Inside a stuffed toy spider, one frame joins legs, eyes and cloth to two links that throw it forward. Datum: chest cloth, on the centre line; x right as one faces the spider, y rearward, z up; mm.
- Underside cloth, glued on: z 0 as far as y −26, then falling 7° rearward. A slot for the links, 25 wide, runs from y −22 to 118.
- Link ends, 7.5 round, on 3 mm pins along x: 22.1 wide at y 59.9, z 19.5; 22.7 wide at y 110.7, z −11.6. The links are 80 long, 16 wide and 10 thick. They hang 8° rearward of straight down, and swing 76° forward and 12° rearward from there.
- Four 1.6 leg wires cross at z 8, between y −25 and −85, under a plate with 2.6 screws at (±10, −68.5) and (±10, −36.5).
- Eye bracket: legs 14 wide over all, 2 thick, at y −94; barbs catch at z 5.2.
- The eyes' cable goes down through the deck at y −88. Its plug, 9.9 wide and 4.5 thick, must pass too.
- Loose stuffing, which lies behind y −26, must not reach the links. The head is filled with felt.
- 6 N at the end of each leap.
- 30,000 yearly.

The links fold up under the spider, so the frame is a shell that is open below. In front it is a deck, 36 mm wide with its top at z 7.2, which the wires lie on. Behind, it rises into a closed hood, about 22.4 mm wide inside, over both pivots. Walls are 1.5 to 1.8 mm.

The lower edge of the hood's rear wall has a bevel inside, 0.6 mm deep and 2 mm high. Without it the rear link, at its full 12° rearward, would run 0.07 mm into that edge just above the cloth; with it there is 0.5 mm of room.

Deck and hood reach down to the cloth. Behind the deck, a flange 35 mm wide leaves about 5 mm for glue on each side of the slot. Along the deck there is only its rim, 1.8 mm wide, and at the hood's rear corners the bevel leaves 1.2 mm; both must be glued without a gap. This shuts the stuffing out.

It's ABS, moulded in one piece and parted at the belly, and four slides form the pin seats. These are 2.95 mm, a press fit, with a lead-in where the pin enters. Ribs under the hood's roof hold the link ends in line with the seats, with 0.2 mm of play, until the pins are in.

Four bosses under the deck take the plate's screws. The eye bracket snaps through a slot 2.2 mm wide, between small braces before and behind it that keep it upright.

The part in CadQuery (millimetres):

```python
"""Carrier."""

import math
import cadquery as cq

DRAFT = 0.5
SLOPE = math.tan(math.radians(DRAFT))
WALL, SEAT_L = 1.8, 2.2
PILOT_D = 2
BOSS_D = 5.2
BASE_W = 85
BASE_L = 170
PLUG_WAY = (5.4, 10.6)
LINK_L = 80
A1, A4 = (8, 40.1), (-38, 78)
A2, A3 = (A1[0], A1[1] + LINK_L), (A4[0], A4[1] + LINK_L)
LINK_W = 16
EYE_D = 7.5
SADDLE_PLAY = 0.2
SADDLE_T = 1.4
PIN_TIGHT = 2.95
LEAD_IN = 0.4
SPIDER = cq.Location((0, -100, 147), (1, 0, 0), -8)
WAIST_Y = -26
ABDOMEN_HANG = 7
HANG = cq.Location((0, WAIST_Y, 0), (1, 0, 0), -ABDOMEN_HANG)
WIRE_D = 1.6
WIRE_Z = 8
DECK_W, DECK_Y, DECK_R, DECK_Z = 36, (-98, 25), 8, WIRE_Z - WIRE_D / 2
HOOD_W, HOOD_TOP, HOOD_FOOT, HOOD_LEAD_IN = 22.4, 26, -20, 0.8  # deck and hood reach down to the belly, where they are cut off
HOOD = [(-2, HOOD_FOOT), (119.8, HOOD_FOOT), (119.6, -3), (87, -2), (66, 28), (51, 28), (-1.5, DECK_Z)]  # (y, z)
HOOD_ROOM = [(119.8, HOOD_FOOT - 1), (118.1, -15.7), (118, -4.8), (86, -3.8), (65, 26.2), (51.4, 26.2), (-2, DECK_Z - WALL), (-2, HOOD_FOOT - 1)]  # it begins with a bevel, which clears the rear link at 12 degrees rearward
FLANGE_W, FLANGE_Y = 35, (17, 117.6, 121.8)  # the belly is glued to it: its front end, rear corners and rear tip
CLAMP_SCREWS = [(x, y) for x in (10, -10) for y in (-68.5, -36.5)]
HOLDER_Y = -93
HOLDER_T = 2
HOLDER_W = 14
BRACE_X, BRACE_T, BRACES = 10, 1.5, [(1, 8.3, 26), (-1, 2.4, 17)]  # the holder slides down between braces behind and before it: side, foot and top
DECK_HOLE = (0, -88)


def polar(r, angle):
    return r * math.cos(math.radians(angle)), r * math.sin(math.radians(angle))


def boss(at, d, z0, z1):
    """A round, drafted boss that stands on z0 and is d across at its tip z1."""
    high = abs(z1 - z0)
    return cq.Workplane(obj=cq.Solid.makeCone(d / 2 + SLOPE * high, d / 2, high, cq.Vector(*at, z0), cq.Vector(0, 0, z1 - z0)))


def bore(at, d, z0, z1, lead_in):
    """A hole from its mouth z0 to z1. A deep one is drafted as far as a plain seat at its far end."""
    mouth, deep = (cq.Vector(*at, z0), cq.Vector(0, 0, z1 - z0)), abs(z1 - z0)
    drafted = deep - SEAT_L
    r = d / 2 + SLOPE * drafted
    return (
        cq.Workplane(obj=cq.Solid.makeCylinder(d / 2, deep, *mouth))
        .union(cq.Solid.makeCone(r, d / 2, drafted, *mouth))
        .union(cq.Solid.makeCone(r + lead_in, r - 0.1, lead_in + 0.1, *mouth))
    )


def rib(xs, ys, z0, z1):
    """A drafted block that stands on z0, where it spans xs and ys, and narrows toward z1."""
    wide, long = abs(xs[1] - xs[0]), abs(ys[1] - ys[0])
    e = SLOPE * abs(z1 - z0)
    return (
        cq.Workplane("XY", origin=(sum(xs) / 2, sum(ys) / 2, z0))
        .rect(wide, long)
        .workplane(offset=z1 - z0)
        .rect(wide - 2 * e, long - 2 * e)
        .loft(ruled=True)
    )


def span(middle, size):
    return middle - size / 2, middle + size / 2


def side_shape(profile, half, z):
    """A (y, z) profile between two drafted sides, which lie half from the middle at height z."""
    low, high = min(p[1] for p in profile) - 1, max(p[1] for p in profile) + 1
    sides = [(s * (half + SLOPE * (z - h)), h) for s, h in ((-1, low), (1, low), (1, high), (-1, high))]
    return (
        cq.Workplane("YZ").polyline(profile).close().extrude(half + 2, both=True)
        .intersect(cq.Workplane("XZ").polyline(sides).close().extrude(BASE_L, both=True))
    )


def cross_hole(at, half, beyond=1):
    """The seats of a pivot pin in two cheeks, whose outer faces lie half from the middle. The pin enters at -x, by a lead-in."""
    r, inward = PIN_TIGHT / 2, cq.Vector(1, 0, 0)
    return (
        cq.Workplane("YZ", origin=(0, *at)).circle(r).extrude(half + beyond, both=True)
        .union(cq.Solid.makeCone(r + LEAD_IN + 0.1, r - 0.1, LEAD_IN + 0.2, cq.Vector(-half - 0.1, *at), inward))
        .union(cq.Solid.makeCylinder(r + LEAD_IN + 0.1, beyond, cq.Vector(-half - 0.1 - beyond, *at), inward))
    )


def saddles(at, d, xs, roof):
    """Two seats, each of two ribs that hang from a roof. A link's round ends lie in them until its pin is in, and then turn clear of them."""
    seats = cq.Workplane("XY")
    for side in (1, -1):
        for way in (1, -1):
            seats = seats.add(rib([side * x for x in xs], span(at[0] + way * (d / 2 - 0.8), SADDLE_T), roof, at[1] + d / 2 - 1.2))
    return seats.combine().cut(cq.Workplane("YZ", origin=(0, *at)).circle(d / 2 + SADDLE_PLAY).extrude(BASE_W / 2, both=True))


def fin(profile, x, thick, z):
    """A drafted rib with a (y, z) profile, which stands at x and is so thick at height z."""
    return side_shape(profile, thick / 2, z).translate((x, 0, 0))


def in_spider(pivot):
    """A pivot's (y, z) from the chest cloth, as the part is drawn. A1 to A4 are measured on the toy's base, where SPIDER places the part."""
    _, y, z = (SPIDER.inverse * cq.Location((0, *pivot))).toTuple()[0]
    return y, z


def hood_half(pivot):
    """Half the width inside the carrier's hood, at a pivot."""
    return HOOD_W / 2 + SLOPE * (HOOD_TOP - in_spider(pivot)[1])


def deck_block(top, inset=0.0):
    """The deck's drafted outline, from the hood's foot up to top."""
    outline = cq.Sketch().rect(DECK_W - 2 * inset, DECK_Y[1] - DECK_Y[0] - 2 * inset).vertices().fillet(DECK_R - inset)
    return cq.Workplane("XY", origin=(0, sum(DECK_Y) / 2, HOOD_FOOT)).placeSketch(outline).extrude(top - HOOD_FOOT, taper=DRAFT)


def under_belly():
    """All that lies below the chest and the belly."""
    x, y = polar(2 * BASE_L, -ABDOMEN_HANG)
    return (
        cq.Workplane("YZ")
        .polyline([(-BASE_L, -BASE_L), (WAIST_Y + x, -BASE_L), (WAIST_Y + x, y), (WAIST_Y, 0), (-BASE_L, 0)])
        .close()
        .extrude(BASE_L, both=True)
    )


def carrier_room():
    """All that is hollow under the carrier."""
    mouth = HOOD_W / 2 + SLOPE * (HOOD_TOP - HOOD_FOOT) + HOOD_LEAD_IN
    lead_in = (  # lead-in for the links' eyes
        cq.Workplane("XZ", origin=(0, FLANGE_Y[0] - WAIST_Y, 0))
        .polyline([(-mouth, -1), (mouth, -1), (mouth, 0), (mouth - 2, 2), (2 - mouth, 2), (-mouth, 0)])
        .close()
        .extrude(FLANGE_Y[0] - FLANGE_Y[1])
    )
    return (
        deck_block(DECK_Z - WALL, WALL)
        .union(side_shape(HOOD_ROOM, HOOD_W / 2, HOOD_TOP))
        .union(lead_in.val().moved(HANG))
    )


CARRIER_PINS = [(in_spider(pivot), hood_half(pivot) + WALL) for pivot in (A2, A3)]  # pivot, and half the width there


def make_carrier():
    """A deck for the legs, and a hood that keeps cloth and filling off the links. The belly is glued all round its rim, which shuts the filling in."""
    half, (front, corner, tip) = FLANGE_W / 2, FLANGE_Y
    carrier = (
        cq.Workplane("XY", origin=(0, 0, HOOD_FOOT))
        .moveTo(-half, corner)
        .lineTo(-half, front)
        .lineTo(half, front)
        .lineTo(half, corner)
        .threePointArc((0, tip), (-half, corner))
        .close()
        .extrude(-HOOD_FOOT, taper=DRAFT)
        .intersect(under_belly().translate((0, 0, WALL)))
        .union(deck_block(DECK_Z))
        .union(side_shape(HOOD, HOOD_W / 2 + WALL, HOOD_TOP))
        .cut(carrier_room())
        .cut(under_belly())
    )
    for (at, outside), roof in zip(CARRIER_PINS, (HOOD_ROOM[2][1] + 1, HOOD_TOP + 0.8)):
        carrier = carrier.union(saddles(at, EYE_D, (LINK_W / 2 + 0.8, outside - 1), roof)).cut(cross_hole(at, outside))
    for at in CLAMP_SCREWS:
        carrier = carrier.union(boss(at, BOSS_D, DECK_Z - WALL, 0)).cut(bore(at, PILOT_D, DECK_Z, 0, 0.3))
    for way, foot, top in BRACES:
        brace = [(HOLDER_Y + HOLDER_T / 2 * (way - 1) + way * y, z) for y, z in ((0.02, DECK_Z), (foot, DECK_Z), (1.8, top), (0.8, top), (0.18, top - 1.2))]
        for side in (1, -1):
            carrier = carrier.union(fin(brace, side * BRACE_X, BRACE_T, top))
    return (
        carrier
        .cut(rib(span(DECK_HOLE[0], PLUG_WAY[1]), span(DECK_HOLE[1], PLUG_WAY[0]), DECK_Z, DECK_Z - WALL))
        .cut(rib(span(0, HOLDER_W + 0.2), span(HOLDER_Y - HOLDER_T / 2, HOLDER_T + 0.2), DECK_Z, DECK_Z - WALL))
    )


result = make_carrier()
```
